On a robot's wrist drive a 9 mm wide toothed belt runs 394 mm between centres and tends to wander off the open end of its 30-tooth motor pulley. A removable guard is needed for that end, 400 a year, fitted after the belt has been slid on. The pulley is 46.6 mm over its teeth, the belt's back runs at 50 mm diameter, a 28 mm hub stands 9 mm out of the end face, and three M3 threads lie evenly on a 35 mm circle round it; the pulley turns at up to 6,000 rpm in a closed, dry belt case.

The belt only leans lightly against this piece, so a flat ring of sheet steel is enough. It is laser-cut from 1.5 mm DC01 and zinc plated.

The outside diameter is 54 mm, which stands 2 mm above the belt's back all round. The 28.3 mm bore slips over the hub with 0.15 mm a side and centres the ring, so the screws don't have to. Three 3.4 mm holes match the pulley's threads.

Because the ring comes off, the belt goes on sideways without being stretched over an edge.

The model, in FreeCAD:

```python
"""Motor pulley rim."""

import math
import FreeCAD as App
import Part
from FreeCAD import Vector

STRAP = 1.52
CLEAR = {3: 3.4, 4: 4.5, 5: 5.5, 6: 6.6, 8: 9, 10: 11, 12: 13.5}
BELT_PITCH = 5
MOTOR_TEETH = 30
PULLEY_HUB = (28, 9)


def polar(r, angle, centre=(0, 0)):
    return centre[0] + r * math.cos(math.radians(angle)), centre[1] + r * math.sin(math.radians(angle))


def spread(count, start=0):
    return [start + 360 * k / count for k in range(count)]


def ring(d, angles, centre=(0, 0)):
    return [polar(d / 2, a, centre) for a in angles]


def disc(d, centre=(0, 0)):
    return Part.Face(Part.Wire(Part.makeCircle(d / 2, Vector(*centre, 0))))


def pitch_d(teeth):
    return teeth * BELT_PITCH / math.pi


RIM_HOLES = ring(PULLEY_HUB[0] + 7, spread(3, 30))


def flange_d(teeth):
    return round(pitch_d(teeth)) + 6


def pierced(face, *holes):
    """A flat face with round holes: (diameter, spots)."""
    for d, spots in holes:
        for spot in spots:
            face = face.cut(disc(d, spot))
    return face.Faces[0]


def motor_rim_flat():
    return pierced(disc(flange_d(MOTOR_TEETH)), (PULLEY_HUB[0] + 0.3, [(0, 0)]), (CLEAR[3], RIM_HOLES))


face = motor_rim_flat()
thickness = STRAP

result = face.extrude(Vector(0, 0, thickness))
Part.show(result)
```
